An outdoor lamp on a robot's camera head needs a seal between its round metal can and its front. The can's flat mouth runs from 45 to 65 mm in diameter, and the lamp insert inside, glued into a plain bore with no shoulder behind it, has a rim from 37 to 43.8 mm, level with the mouth. In front lie a glass disc of 45.6 mm and, round it, a metal ring up to 66 mm across, their backs level. Four M3 screws on a 55 mm circle pull the ring toward the can, to a gap of 1.2 mm. Light leaves through a 38 mm opening. Rain, sun and -25 to 45 °C act on it. 400 are needed each year.

One flat gasket can do two jobs: seal the glass and seal the ring. It can't hold the lamp insert, which it only pushes deeper into the bore; the glue must do that. I cut it from 1.5 mm EPDM sheet, which stands sun and frost. In the 1.2 mm gap it is squeezed by 20 per cent. A steel-rule die is cheap enough for 400 a year; a moulded seal would need a mould and a groove in the can.

The opening is 42 mm. The rubber therefore laps the glass by 1.8 mm all round and rests on the insert's rim by 0.9 mm, yet stays clear of the 38 mm light opening. The can's mouth backs only the outermost 0.3 mm of the glass, so the glass is sealed against the insert's rim. The insert must therefore be glued in level with the mouth: if it sits 0.3 mm too deep, the rubber there is not squeezed at all and the glass leaks. The outside is 64 mm, 1 mm inside the ring's edge.

Four 3.4 mm holes let the screws through. Between each hole and the can's mouth 3.3 mm of rubber remain, so water that creeps along a screw is still kept from the lamp.

The model, in CadQuery:

```python
"""Lamp gasket."""

import cadquery as cq

CLEAR = {2.5: 2.9, 3: 3.4, 4: 4.5, 5: 5.5, 6: 6.6, 8: 9}  # ISO 273 medium
GASKET = 1.5
LAMP_D = 66
LAMP_BORE = 44
LAMP_SCREWS = 55  # pitch circle diameter

result = (
    cq.Workplane("XY")
    .circle((LAMP_D - 2) / 2)
    .circle((LAMP_BORE - 2) / 2)
    .extrude(GASKET)
    .cut(
        cq.Workplane("XY")
        .polarArray(LAMP_SCREWS / 2, 45, 360, 4)
        .circle(CLEAR[3] / 2)
        .extrude(GASKET)
    )
)
```
